The head of a two-jaw gripper is split by a 22 mm slot along x, in which the jaws swing. A cover closes its top and ties the two walls together. Datum: centre of the head's top face.

- Head outline: 118 × 62 mm, with sides crowned to a 95 mm radius.
- Tapped M6 holes at x = ±44, y = ±21.
- 4 mm dowels stand 4 mm proud at x = 28, y = 21 and at x = −28, y = −21.
- The jaws, 21.95 mm thick, come up through the cover and swing outward. They reach in no further than x = ±32.
- A side load on a jaw pushes a wall outward with up to 2.2 kN.
- A screw on the centre line below must be reachable with a 5 mm key, and the opening closed afterwards.
- Nothing may stand more than 12 mm above the face.
- 600 are needed a year.

A flat plate that follows the head's outline does the job, milled from 6061-T6 and anodised. It is 10 mm thick: the M6 screw heads sink 6.2 mm, so they stay below the surface, and 3.8 mm remains under them.

Each end has a notch 22.5 mm wide, open outward, so the jaw can swing down. The notches end at x = ±29, which clears the jaws by 3 mm. The 58 mm of plate left between them bridges the slot and ties its walls.

Two blind 4.05 mm holes slip over the dowels and locate the cover, while the four 6.6 mm screw holes have clearance. A threaded M10 × 1 hole in the centre passes the key and takes a flush plug. Its 9 mm core does not let the screw itself out; for that the cover comes off.

The part in FreeCAD (millimetres):

```python
"""Cover."""

import math

import FreeCAD as App
import Part
from FreeCAD import Vector

M10_FINE = (10, 1, 9)  # major diameter, pitch, tap drill
M6_CLEAR, M6_HEAD_BORE = 6.6, 11  # DIN 974 for an ISO 4762 screw
EDGE = 0.4  # broken edges and the mouths of seats
MOUTH = 0.1  # a countersink reaches this far past the thread
DRILL_POINT = 140
HEAD_W = 118
DEPTH = 62  # of the head, along y
CROWN_R, HEAD_CORNER_R = 95, 2
PIVOT_X = 44
COVER_T, NOTCH_X, NOTCH_W, NOTCH_R = 10, 29, 22.5, 2.5
COVER_SCREW_Y, COVER_SCREW_SEAT = 21, (M6_HEAD_BORE, 6.2)  # the seat's diameter and depth
COVER_PLUG_HOLE = (M10_FINE, COVER_T)  # thread and its length, from the face
DOWEL_X = 28
DOWEL_PROUD = 4
DOWEL_SPARE = 1.5
DOWEL_SLIP_D = 4.05
SIDES = (1, -1)
FRONT_SCREWS = [(side * PIVOT_X, -COVER_SCREW_Y) for side in SIDES]
REAR_SCREWS = [(side * PIVOT_X, COVER_SCREW_Y) for side in SIDES]
DOWEL_PLACES = [(side * DOWEL_X, side * COVER_SCREW_Y) for side in SIDES]


def point_length(d):
    return d / 2 / math.tan(math.radians(DRILL_POINT / 2))


def head_outline():
    """Flat front and back, and crowned sides."""
    crown_x = HEAD_W / 2 - CROWN_R
    reach, rise = CROWN_R - HEAD_CORNER_R, DEPTH / 2 - HEAD_CORNER_R
    corner_x = crown_x + math.sqrt(reach**2 - rise**2)
    angle = math.asin(rise / reach)  # where the crown meets the corner
    middle = (angle + math.pi / 2) / 2
    flat_end = (corner_x, DEPTH / 2)
    corner_middle = (corner_x + HEAD_CORNER_R * math.cos(middle), rise + HEAD_CORNER_R * math.sin(middle))
    crown_end = (crown_x + CROWN_R * math.cos(angle), CROWN_R * math.sin(angle))

    edges = []
    for side in SIDES:
        a, b, c = [Vector(side * x, -side * y, 0) for x, y in (flat_end, corner_middle, crown_end)]
        d = Vector(side * HEAD_W / 2, 0, 0)
        e, f, g = [Vector(side * x, side * y, 0) for x, y in (crown_end, corner_middle, flat_end)]
        edges += [
            Part.Arc(a, b, c).toShape(),
            Part.Arc(c, d, e).toShape(),
            Part.Arc(e, f, g).toShape(),
            Part.LineSegment(g, Vector(-g.x, g.y, 0)).toShape(),
        ]
    return Part.Face(Part.Wire(edges))


notch = Part.makeBox(HEAD_W, NOTCH_W, COVER_T, Vector(NOTCH_X, -NOTCH_W / 2, 0))
notch = notch.makeFillet(NOTCH_R, [e for e in notch.Edges if e.BoundBox.ZLength > COVER_T / 2])

cover = head_outline().extrude(Vector(0, 0, COVER_T))
for turn in (0, 180):
    cover = cover.cut(notch.rotated(Vector(0, 0, 0), Vector(0, 0, 1), turn))
cover = cover.Solids[0]
cover = cover.makeChamfer(EDGE, [e for e in cover.Edges if e.BoundBox.ZLength < COVER_T / 2])

holes = []
seat_d, seat_depth = COVER_SCREW_SEAT
for x, y in FRONT_SCREWS + REAR_SCREWS:
    holes.append(Part.makeCylinder(M6_CLEAR / 2, COVER_T, Vector(x, y, 0)))
    holes.append(Part.makeCylinder(seat_d / 2, seat_depth, Vector(x, y, COVER_T - seat_depth)))

# lets the key through to the screw below
plug_thread, plug_length = COVER_PLUG_HOLE
plug_r = plug_thread[0] / 2
holes.append(Part.makeCylinder(plug_r, plug_length, Vector(0, 0, COVER_T - plug_length)))
holes.append(Part.makeCone(plug_r, plug_r + MOUTH, MOUTH, Vector(0, 0, COVER_T - MOUTH)))

dowel_r, dowel_depth = DOWEL_SLIP_D / 2, DOWEL_PROUD + DOWEL_SPARE
for x, y in DOWEL_PLACES:
    holes.append(Part.makeCone(dowel_r + EDGE, dowel_r, EDGE, Vector(x, y, 0)))
    holes.append(Part.makeCylinder(dowel_r, dowel_depth, Vector(x, y, 0)))
    holes.append(Part.makeCone(dowel_r, 0, point_length(DOWEL_SLIP_D), Vector(x, y, dowel_depth)))

for hole in holes:
    cover = cover.cut(hole)

result = cover.removeSplitter()
Part.show(result)
```
